We need a grip surface for the fingertips of an assistive glove, 800 a year. The wearer's fingers press weakly, about 3 N each, on cups and bag handles, so the surface has to do the holding, wet or dry. It goes on a finished glove fingertip, 22.6 mm wide and 19 mm deep, which runs 33 mm from the last finger joint to a rounded end of 11.3 mm radius. The suede on its gripping side is about 19 mm wide between two seams. Keep the joint free to bend, and add as little bulk as you can. Small lots, no moulds.

With only 3 N to press with, friction matters more than padding, so I use thin grip sheet, a finely ribbed elastomer on a stretch knit, 0.5 mm thick over the ribs. A moulded cap would need a tool and would stiffen the tip.

Dry, the sheet holds: four fingers press a cup with 12 N and the thumb presses back with 12 N, so a full cup of 0.6 kg, or 6 N, needs a friction coefficient of 6 / 24 = 0.25, and a clean, dry elastomer on glaze has 0.5 or more. Wet, a smooth, glossy face would have no channels to let water out, and the film that stays on a wet, glazed cup can take much of the friction. That is why the face is ribbed. The ribs run along the finger, so a cup that slides down has to cross them. The thumb gives half of the hold, so I ask the designer of its pad for the same ribbed sheet, 0.5 mm thick. How much friction the ribs keep on a wet cup isn't sure. Before the first lot is ordered, lift a full wet cup with 3 N a finger; if it slips, this sheet misses the wet need and another has to be found.

The sheet is stretched over a heated last of the fingertip, cooled and trimmed there, so it already has the double curve when it is bonded and doesn't pull at its edges. Without the heat it would spring back flat, so it has to be a sheet that takes a heat set, such as polyurethane on a polyester or nylon knit. It measures 30 × 20 mm in plan. The width takes it just over both seams of the suede. Lengthwise it runs from the joint to 3 mm short of the fingertip's end, so bending is left to the glove's own cloth. The fingertip's suede ends at the joint too, and the cloth behind it lies about 1 mm lower, so a sheet that ran on by even 1 mm would have a loose lip there that can catch and peel. The model shows the face smooth, since the ribs come with the sheet. The corners are rounded to 8 mm, because a square corner is where a bonded sheet starts to peel.

CAD program (FreeCAD, mm):

```python
"""Finger pad."""

import math
import FreeCAD as App
import Part
from FreeCAD import Vector

PAD_FILM = 0.5  # thickness of the grip sheet over its fine ribs, which aren't drawn
FINGER_FULLNESS = 2.4
TIP_LENGTH = 33
TIP_HALF_WIDTH = 11.3
TIP_HALF_DEPTH = 9.5
TIP_PAD_SIZE, TIP_PAD_RADIUS = (30, 20), 8  # from the DIP axis, where the suede under it ends


def rim_point(x, angle, depth=0.0):
    """A point of the section at x, angle degrees round from its thumb side, depth under its surface."""
    c, s = math.cos(math.radians(angle)), math.sin(math.radians(angle))
    r = (abs(c) ** FINGER_FULLNESS + abs(s) ** FINGER_FULLNESS) ** (-1 / FINGER_FULLNESS)
    return Vector(x, (TIP_HALF_WIDTH - depth) * r * c, (TIP_HALF_DEPTH - depth) * r * s)


def rim(x, start, end, depth=0.0):
    steps = round((end - start) / 10)
    points = [rim_point(x, start + (end - start) * k / steps, depth) for k in range(steps + 1)]
    curve = Part.BSplineCurve()
    curve.interpolate(Points=points, Parameters=[float(k) for k in range(steps + 1)])
    return curve.toShape()


def tip_form(depth=0.0, past=0.0):
    """A fingertip: straight from the DIP axis (or past it), and round at its end."""
    straight = TIP_LENGTH - TIP_HALF_WIDTH
    side, other = rim(-straight, -90, 90, depth), rim(-straight, 90, 270, depth)
    axis_line = Part.LineSegment(rim_point(-straight, 90, depth), rim_point(-straight, -90, depth)).toShape()
    half = Part.Face(Part.Wire([side, axis_line]))
    end = half.revolve(Vector(-straight, 0, 0), Vector(0, 0, 1), 180)
    return end.fuse(Part.Face(Part.Wire([side, other])).extrude(Vector(straight + past, 0, 0)))


part = tip_form(-PAD_FILM, 2).cut(tip_form(0, 3))

length, width = TIP_PAD_SIZE
outline = Part.makeBox(length, width, 20, Vector(-length, -width / 2, 0))
corners = [e for e in outline.Edges if e.BoundBox.ZLength > 1]
outline = outline.makeFillet(TIP_PAD_RADIUS, corners)

result = part.common(outline)
Part.show(result)
```
